- A flexible joint in the knee support of a walking exoskeleton. It lets a padded wing fold from flat to 65 degrees round the inside of the user's leg, and back, each time the machine is put on.
- It joins two fabric-covered foam pieces, the wing and a pad whose back is bonded to a plate. Each is 20 mm thick and 182 mm high at the joint, and their edges butt together with a gap of 0.5 mm. Datum: the wing's edge at that butt line, on the side facing the shin.
- The wing is flat for the first 18 mm from the line and curved beyond.
- A strap done up by hand pulls on the wing; allow 100 N.
- It lies against clothing and skin, so no hard parts or sharp corners. Sweat and wiping are to be expected.
- 400 a year.

Webbing bends without a pin, feels soft and can be bonded to foam, so the hinge is one strip of it, 24 x 160 x 1.5 mm, cut from flat stock with 3 mm corners.

It goes on the side facing the shin. The wing folds toward that side, so the foam edges open behind the strip instead of being squeezed.

Half the width, 12 mm, lies on each side of the datum. That stays on the wing's flat root, short of where the curve begins at 18 mm. The bond is 12 x 160 = 1,920 mm² on the wing and, beyond the gap, 11.5 x 160 = 1,840 mm² on the pad. With the wing flat, 100 N loads either with 0.05 MPa in shear. The strip stops 11 mm short of the foam's ends, so its corners don't reach the edges where they could catch and peel.

With the wing folded, the bond alone isn't enough. The strip then lies inside the fold, and the pull lifts it off the pad from the butt line outward: 100 x sin 65° = 91 N over 160 mm, or 0.57 N/mm in peel. Soft foam can tear at 0.2 to 0.7 N/mm. So the strip is also sewn to the fabric covers, with one row of 3 mm stitches on each piece, 3 mm from its edge at the butt line. About 50 stitches in a row then carry 2 N each. The rows are sewn before the covers go on the foam, so pad, strip and wing come to the plate as one piece.

The pad's designer is asked to run the pad's cover round that edge and 30 mm on between foam and plate, bonded to both, so that the pull bypasses the foam. The plate is only 143 mm high, so the cover then peels at it with 91 / 143 = 0.64 N/mm, but there a good contact adhesive holds cloth on metal at 2 N/mm or more.

The part in build123d (millimetres):

```python
"""Wing hinge. x = 0 is the wing's edge at the butt line; z = 0 is the back of the foam, so the datum lies at z = 20."""

from build123d import *

STRAP_T = 1.5
KNEE_PAD_T = 20
WING_HINGE = 18


def outline(points):
    """A face through corners (x, y) or (x, y, radius)."""
    face = Face(Wire.make_polygon([p[:2] for p in points]))
    for x, y, r in (p for p in points if len(p) > 2):
        face = face.fillet_2d(r, [face.vertices().sort_by_distance((x, y, 0))[0]])
    return face if face.normal_at().Z > 0 else -face


def prism(shape, z0, z1, on=Plane.XY, mode=Mode.ADD):
    """Extrudes a face, or an outline's corners, between two heights over a plane."""
    face = outline(shape) if isinstance(shape, list) else shape
    extrude(on.offset(z0) * face, z1 - z0, dir=on.z_dir, mode=mode)


def rectangle(x0, x1, y0, y1, r=0):
    return [(x, y, r) if r else (x, y) for x, y in ((x0, y0), (x1, y0), (x1, y1), (x0, y1))]


def block(x0, x1, y0, y1, z0, z1, r=0, on=Plane.XY, mode=Mode.ADD):
    prism(rectangle(x0, x1, y0, y1, r), z0, z1, on, mode)


with BuildPart() as part:
    block(6 - WING_HINGE, WING_HINGE - 6, -80, 80, KNEE_PAD_T, KNEE_PAD_T + STRAP_T, r=3)  # sewn to the covers along x = -3.5 and x = 3

result = part.part
```
